- Clamps a welding torch into its holder on a robot's wrist, and comes off whenever the torch is changed.
- Torch barrel: Ø20, 32 long, lying in a U-shaped seat and standing 0.7 proud of the holder's face.
- Holder's face: 44 across the barrel and 32 along it. Four M5 threads at 15.5 to either side of the barrel's axis and 8 up and down from its middle.
- A pin in the seat already fixes the torch's turn and height; this part only supplies grip.
- Screws may be tightened fully, to about 6.5 kN each.
- Nothing may stand out to catch cables; heat and spatter.
- Volume: 400 a year.

Because the seat and its pin locate the torch, the cap can be a plain flat block. It is milled from 6061-T6, at 44 × 32 × 15 to match the holder's face, with 2 mm corners.

Thickness comes from bending between the screws. Two screws a side at 6.5 kN, 15.5 from the barrel, give 201 N m in the middle. On 32 × 15² / 6 = 1,200 mm³ that is 168 MPa, below the alloy's yield of roughly 270. At 10 mm thick it would be 378, and the cap would bend for good.

The screw heads are sunk 6 mm, so they lie below the surface, with 9 mm under them. The 0.7 mm gap to the holder shows that the cap bears on the torch and not on the holder. It looks the same with the screws finger-tight, so the grip is checked with a torque wrench.

A flat face touches a round barrel along a line, so full torque can mark it. I accept that for a part without a bored seat.

The part in CadQuery (millimetres):

```python
"""Holder cap."""

import cadquery as cq

CLEAR = {3: 3.4, 4: 4.5, 5: 5.5, 6: 6.6, 8: 9, 10: 11, 12: 13.5, 14: 15, 16: 18}
SEAT = {3: 6.5, 4: 8, 5: 10, 6: 11, 8: 15, 10: 18, 12: 20, 14: 23, 16: 28}  # counterbores

HOLDER_WIDTH = 44
HEAD_HALF = 16
HOLDER_CAP_T = 15
HOLDER_CAP_HOLES = [(u, v) for u in (-15.5, 15.5) for v in (-8, 8)]
HOLDER_CAP_GRIP = 9
HOLDER_CAP = (HOLDER_WIDTH, 2 * HEAD_HALF)

cap = (
    cq.Workplane("XY")
    .box(*HOLDER_CAP, HOLDER_CAP_T, centered=(True, True, False))
    .edges("|Z")
    .fillet(2)
    .faces(">Z")
    .workplane(origin=(0, 0, HOLDER_CAP_T))
    .pushPoints(HOLDER_CAP_HOLES)
    .cboreHole(CLEAR[5], SEAT[5], HOLDER_CAP_T - HOLDER_CAP_GRIP)
)

result = cap
```
